- Holds and adjusts a belt tension roller inside each arm of a robot's wrist fork.
- The same part serves two belts: 1,020 mm long on 399 mm centres, and 860 mm on 319 mm. All pulleys have 44 teeth of 5 mm pitch.
- The roller is 30 mm in diameter, on a stud with an M6 thread. It presses on the belt's back at mid-span. Its nominal place is 31.5 mm from the line between the pulleys.
- The floor under the belt is flat aluminium. The belt's edge runs 18 mm above it, and a side wall stands 57 mm from the pulleys' line.
- The belt pulls up to 420 N.
- Set by hand at assembly and service. 1,000 a year.

Without a roller the loops measure 1,018 and 858 mm, so each belt has 2 mm to take up, plus its tolerance. Pushing a strand in by 19.5 mm takes up about 1.9 mm on the long belt and 2.4 mm on the short one. A travel of 7 mm either way covers roughly 0.8 to 3.5 mm on the long belt.

That needs only a slotted plate: 66 × 32 × 6 mm, laser-cut from S235 and zinc plated. Two slots 46 mm apart run across the belt and take M6 screws. Between them an M6 thread holds the roller's stud.

Plate and screw heads together are 12 mm high and pass under the belt. At full travel the plate's edge is 54.5 mm out, inside the wall. The roller's side load is only 2 × 420 × sin 9.4° = 137 N at full travel, which two clamped screws hold by friction.

The part in build123d (millimetres):

```python
"""Idler plate. The origin is on the floor, on the roller's axis, nominally 31.5 mm from the pulleys' line; x runs along that line, z away from the floor."""

import math
from collections import namedtuple
from functools import cache
from build123d import *

Z = Vector(0, 0, 1)
O = Vector(0, 0, 0)
SIDES = (1, -1)
CUT = Mode.SUBTRACT
PITCH = {3: 0.5, 4: 0.7, 5: 0.8, 6: 1, 8: 1.25, 10: 1.5, 12: 1.75, 16: 2, 20: 2.5}
CLEARANCE = {3: 3.4, 4: 4.5, 5: 5.5, 6: 6.6, 8: 9, 10: 11, 12: 13.5, 16: 17.5, 20: 24}
COUNTERBORE = {5: 10, 6: 11, 8: 15, 10: 18, 12: 20, 16: 26}
Holes = namedtuple("Holes", "spots out d depth kind through pitch", defaults=("drill", True, None))  # kind: drill, sink, tap or ream


class Bolts(namedtuple("Bolts", "spots out m length grip")):
    """A group of screws: the spots under their heads, the way the heads face, thread, length and what they clamp."""

    def clear(self, sunk=0):
        sinks = [Holes([p + self.out * sunk for p in self.spots], self.out, COUNTERBORE[self.m], sunk, "sink", False)] if sunk else []
        return [Holes([p + self.out * sunk for p in self.spots], self.out, CLEARANCE[self.m], self.grip + sunk), *sinks]

    def tapped(self, through=None):
        depth = through or math.ceil(self.length - self.grip + 2 * PITCH[self.m])
        return Holes([p - self.out * self.grip for p in self.spots], self.out, self.m, depth, "tap", bool(through))

    def on(self, frame):
        return self._replace(spots=[spot(frame, p) for p in self.spots], out=way(frame, self.out))


def spot(frame, *p):
    return (frame * Pos(*p)).position


def way(frame, *v):
    return spot(frame, *v) - frame.position


def corners(*points):
    """A polygon of (x, y, corner radius), anticlockwise, as the circles that its outline runs round."""
    circles = []
    for a, b, c in zip(points[-1:] + points[:-1], points, points[1:] + points[:1]):
        u, v = (Vector(*b[:2]) - Vector(*a[:2])).normalized(), (Vector(*c[:2]) - Vector(*b[:2])).normalized()
        turn = u.cross(v).Z
        centre = Vector(*b[:2]) + (v - u) * (b[2] / abs(turn))
        circles.append((centre.X, centre.Y, math.copysign(b[2], turn)))
    return circles


def oblong(x0, x1, y0, y1, r):
    return corners((x0, y0, r), (x1, y0, r), (x1, y1, r), (x0, y1, r))


def outline(circles, inset=0):
    """Lines and arcs round circles (x, y, radius), anticlockwise; a negative radius is a hollow."""
    rings = [(Vector(x, y), r - inset) for x, y, r in circles]
    normals = []
    for (a, ra), (b, rb) in zip(rings, rings[1:] + rings[:1]):
        angle = math.atan2((b - a).Y, (b - a).X) - math.acos((ra - rb) / (b - a).length)
        normals.append(angle)
    edges = []
    for k, (c, r) in enumerate(rings):
        on = lambda angle, c=c, r=r: c + Vector(math.cos(angle), math.sin(angle)) * r
        sweep_ = (normals[k] - normals[k - 1]) % math.tau - (math.tau if r < 0 else 0)
        if abs(r * sweep_) > 1e-6:
            edges.append(Edge.make_three_point_arc(on(normals[k - 1]), on(normals[k - 1] + sweep_ / 2), on(normals[k])))
        edges.append(Edge.make_line(on(normals[k]), on(normals[k], *rings[(k + 1) % len(rings)])))
    return Wire(edges)


def spun(points, axis=Z, at=O):
    """A solid of revolution from its half section of (radius, height)."""
    section = Face(Wire.make_polygon([(r, 0, z) for r, z in points]))
    return Solid.revolve(Plane(at, z_dir=axis) * section, 360, Axis(at, axis))


def tap_drill(holes):
    """Diameter and depth of the hole under a thread."""
    pitch = holes.pitch or PITCH[holes.d]
    return {8: 6.8, 12: 10.2}.get(holes.d, holes.d - pitch), holes.depth + (0 if holes.through else math.ceil(2 * pitch))


def drill(*groups):
    for h in groups:
        end = -h.depth - h.through
        line = [(h.d / 2, 1), (h.d / 2, end)]
        if h.kind == "tap" and not h.through:
            core, deep = tap_drill(h)
            line += [(core / 2, end), (core / 2, -deep)]
        add([spun([(0, 1), *line, (0, line[-1][1])], h.out, p) for p in h.spots], mode=CUT)


def plate(circles, thickness, *holes, windows=()):
    with BuildPart() as piece:
        extrude(Face(outline(circles), [outline(w) for w in windows]), thickness, dir=Z)
        drill(*holes)
    return piece.part


IDLER_T = 6
IDLER_TRAVEL = 7
IDLER_PLATE = oblong(-33, 33, -16, 16, 5)
IDLER_BOLTS = Bolts([Vector(s * 23, 0, IDLER_T) for s in SIDES], Z, 6, 16, IDLER_T)
IDLER_SLOTS = [[(p.X, s * IDLER_TRAVEL, CLEARANCE[6] / 2) for s in SIDES] for p in IDLER_BOLTS.spots]
IDLER_THREAD = Holes([Z * IDLER_T], Z, 6, IDLER_T, "tap")


@cache
def make_idler_plate():
    return plate(IDLER_PLATE, IDLER_T, IDLER_THREAD, windows=IDLER_SLOTS)


result = make_idler_plate()
```
